- Closes the gear case of a car window lifter, keeping rain out and grease in. It is never opened again.
- Datum: the case's rim, z = 0.
- Case: glass-filled plastic, 62 mm outside diameter, smooth for 3.5 mm below the rim. The rim's outer edge is rounded to 1.2 mm, and the wall is 2.5 mm thick, which leaves a 57 mm bore. Three flutes in its side, 120° apart, are 12° wide and 0.9 mm deep, with upper edges 2.1 mm below the rim. Sealant goes on the rim.
- Inside, on the axis: a turning shaft ends at z = -1.6; a clip 16 mm across reaches z = -3.6.
- Outside: 4 mm free above the rim.
- No load but handling; -30 to 80 °C.
- 50,000 a year.

With no working load, the cover can be thin. I draw it from 0.6 mm DC01, a soft steel that takes both the drawing and the later crimping, and plate it with zinc.

The skirt is 3.5 mm deep and fits the case's 62 mm. After the cover is pressed down on its sealant, three 10° lengths of skirt are bent in by 40°, starting 2 mm below the rim. They catch under the flutes' upper edges. This needs no screws and no bosses in the case.

A flat disc this thin would drum and bend, so six pockets are pressed 1.2 mm inward, with 4.5 mm ribs left between them. Pressed inward, they add nothing to the height. They stay well above the clip, and a small dimple in the centre clears the shaft's end by 0.4 mm. Corners of 2.5 mm keep the shallow draw easy.

The part in CadQuery (millimetres):

```python
"""Cover."""

import math
import cadquery as cq

CASE_R = 31
COVER_T, COVER_SKIRT, COVER_EDGE, POCKETS, POCKET_R, POCKET_RIB, POCKET_DEEP = 0.6, 3.5, 1.2, 6, 26.5, 4.5, 1.2
TABS = 3
TAB_AT = 70
TAB_ARC = 10
TAB_ROOT = 2
TAB_ANGLE = 40


def sunk(profile, top, slope):
    """A pocket's tool, narrowing downwards from top."""
    return profile.extrude(POCKET_DEEP, taper=90 - slope).mirror("XY").translate((0, 0, top))


def cover_form(skin):
    """The cover's solid form, skin away from the middle of the sheet."""
    slope, radius = 50, 0.9
    top = COVER_T / 2 + skin
    form = (
        cq.Workplane("XY", origin=(0, 0, -COVER_SKIRT))
        .circle(CASE_R + COVER_T / 2 + skin)
        .extrude(COVER_SKIRT + top)
        .faces(">Z")
        .edges()
        .fillet(COVER_EDGE + COVER_T / 2 + skin)
    )

    # One pocket between two ribs, symmetric about the x axis
    grow = -skin * math.tan(math.radians(slope / 2))
    rim, half_rib = POCKET_R + grow, POCKET_RIB / 2 - grow
    half_angle = math.pi / POCKETS
    end = half_angle - math.asin(half_rib / rim)
    tip = (half_rib / math.sin(half_angle), 0)
    low = (rim * math.cos(end), -rim * math.sin(end))
    high = (rim * math.cos(end), rim * math.sin(end))
    outline = (
        cq.Sketch()
        .segment(tip, low)
        .arc(low, (rim, 0), high)
        .close()
        .assemble()
        .vertices()
        .fillet(2.5 + grow)
    )
    pocket = sunk(cq.Workplane("XY").placeSketch(outline), top, slope)
    for n in range(POCKETS):
        form = form.cut(pocket.rotate((0, 0, 0), (0, 0, 1), 360 * n / POCKETS))
    form = form.cut(sunk(cq.Workplane("XY").circle(3.2 + grow), top, slope))

    # Blend the floors and the rims of the pockets
    reach = POCKET_R + 1
    for height, blend in ((top - POCKET_DEEP, radius - skin), (top, radius + skin)):
        form = form.edges(
            cq.selectors.BoxSelector(
                (-reach, -reach, height - 0.01), (reach, reach, height + 0.01), boundingbox=True
            )
        ).fillet(blend)
    return form


def at_tabs(section, arc):
    """A section in the x-z plane, swept through arc at each of the cover's tabs."""
    piece = section.revolve(arc, (0, 0, 0), (0, 1, 0))
    return [piece.rotate((0, 0, 0), (0, 0, 1), TAB_AT + 360 * n / TABS - arc / 2) for n in range(TABS)]


def on_turn(radius, angle):
    """A point on the tab's bend."""
    a = math.radians(angle)
    return (CASE_R - COVER_T / 2 + radius * math.cos(a), -TAB_ROOT - radius * math.sin(a))


crimped = True

outside, inside = cover_form(COVER_T / 2), cover_form(-COVER_T / 2)
cover = outside.cut(inside)

if crimped:
    inner, outer = COVER_T / 2, COVER_T * 3 / 2
    straight = COVER_SKIRT - TAB_ROOT - COVER_T * math.radians(TAB_ANGLE)
    tab = (
        cq.Workplane("XZ")
        .moveTo(*on_turn(inner, 0))
        .threePointArc(on_turn(inner, TAB_ANGLE / 2), on_turn(inner, TAB_ANGLE))
        .polarLine(straight, -90 - TAB_ANGLE)
        .polarLine(COVER_T, -TAB_ANGLE)
        .lineTo(*on_turn(outer, TAB_ANGLE))
        .threePointArc(on_turn(outer, TAB_ANGLE / 2), on_turn(outer, 0))
        .close()
    )
    skirt = (
        cq.Workplane("XZ")
        .moveTo(CASE_R, -TAB_ROOT - COVER_SKIRT / 2)
        .rect(4 * COVER_T, COVER_SKIRT)
    )
    for piece in at_tabs(skirt, TAB_ARC):
        cover = cover.cut(piece)
    for piece in at_tabs(tab, TAB_ARC):
        cover = cover.union(piece)

result = cover
```
